Telescopic boom stages slide on plastic rails inside a welded sheet housing, and something has to fill the space between each rail and its steel seat so that the stage runs without shake. Each rail covers 120 × 8 mm and is held by two screws on its middle line, 45 mm either side of its centre; some places use M4 screws and others 2.9 mm ones. The space varies from 0.5 to 2 mm with the welding and grows as the rails wear, each rail presses with up to 600 N, and spray reaches the joint. With eight places in a boom, 160 are fitted a year.

Machining the welded housing would cost far more than adjusting the rails, so the space is filled with a flat strip chosen at assembly. The usual one is 1 mm thick. The same outline is cut from sheet of 0.5 to 2 mm, and a thicker one goes in when the rail has worn.

The outline follows the rail, 120 × 8 mm, so the rail is backed along its whole length and nothing stands out into the stage's path. Under 600 N the pressure is 600/928 = 0.65 MPa, little enough for plastic. Acetal does not rust or creep noticeably at that load, and takes up little water, so the setting holds. The strips are laser cut, which needs no tool for any thickness.

Both holes are 4.5 mm. They pass either kind of screw, so one shim serves all eight places, and 1.75 mm of material remains on each side.

The model, in OpenSCAD:

```openscad
// Rail shim.
// Shims are chosen from 0.5 to 2 mm to suit the tube and the welded housing,
// and changed for thicker ones as the slides wear

$fn = 96;

SIDES = [-1, 1];
CLEAR_M4 = 4.5;
RAIL_LENGTH = 120;
RAIL_PITCH = 90;
RAIL_W = 8;
SHIM = 1;

eps = 0.01;

module slide_bar(height, hole) {
    difference() {
        translate([-RAIL_LENGTH / 2, -RAIL_W / 2, 0])
            cube([RAIL_LENGTH, RAIL_W, height]);
        for (s = SIDES)
            translate([s * RAIL_PITCH / 2, 0, -eps])
                cylinder(d = hole, h = height + 2 * eps);
    }
}

slide_bar(SHIM, CLEAR_M4);
```
